The lifting arm of a floor-cleaning crawler has two 8 mm stainless side plates, and each turns on a fixed 20 mm pin through about 35 degrees. Design the hub that carries the pin's bush in each plate; 80 are needed a year. From the plate's inner face outward, the plate has a 30.2 mm hole and the hull's wall stands at 20 mm. A neighbouring bush flange comes within 0.5 mm of the inner face. The bush is 23 mm outside and 10 mm long, with a 30 mm flange 1.5 mm thick. A stalled lift loads each hub with 3.3 kN across the pin, in spray and grit.

An 8 mm plate is too thin for a 10 mm bush that may not stand out inside, so the hub stands out from it toward the hull. A 30 mm spigot fills the plate's hole and ends flush inside, clear of the neighbouring flange. A 34 mm shoulder then seats on the outer face and sets the hub square for welding.

The hub is 18 mm long. With the bush's 1.5 mm flange that makes 19.5 mm, leaving 0.5 mm to the hull. The load presses on the bush with 3,300 / (20 × 10) = 16.5 MPa.

I turn it from 304, which welds to the plate. Welding pulls the bore out of round and out of line, so the 23 mm bore is reamed afterwards. The wall round the bush is 5.5 mm.

The part in build123d (millimetres):

```python
"""Arm hub. Welded into an arm plate from outside, it turns on the pivot pin; z = 0 is the plate's inner face."""

from build123d import *

HEAVY = 8
BUSH_D = 23
TUBE_D = 34
TUBE_SPIGOT = 30
ARM_HUB_L = 18


def half_section(points):
    """The sketch of a turned shape from its corners (diameter, z), or (diameter, z, chamfer)."""
    plain, corners = [Vector(p[0] / 2, p[1]) for p in points], []
    for k, p in enumerate(points):
        near = (plain[k - 1], plain[(k + 1) % len(points)])
        corners += [plain[k] + (q - plain[k]).normalized() * p[2] for q in near] if len(p) > 2 else [plain[k]]
    with BuildSketch(Plane.XZ) as section:
        Polygon(*corners, align=None)
    return section.sketch


def turned(*points):
    revolve(half_section(points), Axis.Z)


with BuildPart() as hub:
    turned((BUSH_D, 0, 0.5), (TUBE_SPIGOT, 0, 0.5), (TUBE_SPIGOT, HEAVY), (TUBE_D, HEAVY), (TUBE_D, ARM_HUB_L, 0.5), (BUSH_D, ARM_HUB_L, 0.5))

result = hub.part
```
